Above the sliding tube in a telescopic camera arm, a plastic roller stops the tube from lifting. The roller is 16 mm across, 87.4 mm long and has a 10.1 mm bore; this axle carries it. Two side plates stand 96 mm apart, each with a 5.1 mm hole 8.3 mm above the tube, for a shoulder screw with an M4 thread. Under the screws' heads the plates are 7.8 mm thick; one screw's shoulder is 8 mm long, the other's 6 mm. A bar lies 9.7 mm above the holes' axis. The roller's height must adjust by about 1 mm up and down from outside the plates, to suit each tube and its wear. It takes only upward knocks, say 300 N, outdoors. The yearly need is 150.

The adjustment can lie in the axle itself. I tap its ends for M4, 1 mm off centre, so that turning it on its shoulder screws moves the roller 1 mm up or down. At the top of the throw the roller still clears the bar by 0.7 mm.

The screw with the 8 mm shoulder is fixed fast in its thread and turns the axle, with 0.2 mm of play under its head. The other's shoulder ends 1.8 mm short of the axle, so that this screw then pulls the axle's end against its plate and locks it. For that the ends must be square and the length must fill the 96 mm.

Ground 303 stainless bar, 10 mm across, gives the plastic roller a smooth journal that won't rust. It is faced and chamfered 0.5 mm at both ends, and the threads are cut 10 mm deep on the mill. A 300 N knock, entering near the tube's side walls, bends it with under 2 N m, about 20 N/mm².

The model, in build123d:

```python
"""Outer top axle."""

import math
from functools import cache
from build123d import *

PITCH = {3: 0.5, 4: 0.7, 5: 0.8, 6: 1, 6.35: 1.27, 8: 1.25, 9.525: 1.5875, 10: 1.25, 12: 1.75, 16: 2}  # M10 is a fine thread here
LEAD = 0.5
ECCENTRIC = 1
OUTER = (96, 116, 4, 4)
MIDDLE = (76, 96, 3, 4)
OUTER_MOUTH = dict(tube=OUTER, slides=MIDDLE, x=-586, length=50, top=50, roller=44, low=-52)
TOP_AXLE_D = 10
Z = Vector(0, 0, 1)
CUT = Mode.SUBTRACT
SIDES = (-1, 1)


def face_of(corners, bevel=False):
    """A face through corners (x, y); a third number rounds that corner, or chamfers it."""
    points = [Vector(*c[:2]) for c in corners]
    path = []
    for k, (here, corner) in enumerate(zip(points, corners)):
        if bevel and len(corner) > 2:
            path += [here + (other - here).normalized() * corner[2] for other in (points[k - 1], points[(k + 1) % len(points)])]
        else:
            path.append(here)
    turning = sum(a.X * b.Y - b.X * a.Y for a, b in zip(path, path[1:] + path[:1]))
    face = Face(Wire.make_polygon(path if turning > 0 else path[::-1]))
    for here, corner in zip(points, corners):
        if not bevel and len(corner) > 2:
            face = face.fillet_2d(corner[2], [face.vertices().sort_by_distance(here)[0]])
    return face


def spun(corners):
    return Solid.revolve(Plane.XZ * face_of(corners, bevel=True), 360, Axis.Z)


def turned(corners, at=Location(), mode=Mode.ADD):
    """Revolves a profile of (radius, height) or (radius, height, chamfer) into the open part."""
    add(at * spun(corners), mode=mode)


def facing(way, points):
    """Places of holes and screws: on the surface, with z pointing out of it."""
    return [Location(Plane(origin=p, z_dir=way)) for p in points]


def hole(places, corners):
    tool = spun([(0, 0), *corners, (0, corners[-1][1])] if corners[-1][0] else [(0, 0), *corners])
    add([at * tool for at in places], mode=CUT)


def tapped(places, m, depth):
    """A blind thread, with the drilled hole and its point beyond."""
    core, drilled = round(m - PITCH[m] + 0.001, 1) / 2, depth + 2 * PITCH[m]
    hole(places, [(m / 2, 0), (m / 2, -depth), (core, -depth), (core, -drilled), (0, -drilled - core * math.tan(math.radians(20)))])


def top_axle(mouth):
    """Drawn with its length along z and the origin at its middle; in the arm it lies level. It hangs off centre on two shoulder screws. One is fast in it and turns it, which sets the top roller to the tube; the other then draws it against the plate."""
    r, half = TOP_AXLE_D / 2, mouth["tube"][0] / 2
    with BuildPart() as p:
        turned([(0, -half), (r, -half, LEAD), (r, half, LEAD), (0, half)])
        tapped([at for s in SIDES for at in facing(s * Z, [(-ECCENTRIC, 0, s * half)])], 4, 10)
    return p.part


@cache
def make_outer_top_axle():
    return top_axle(OUTER_MOUTH)


result = make_outer_top_axle()
```
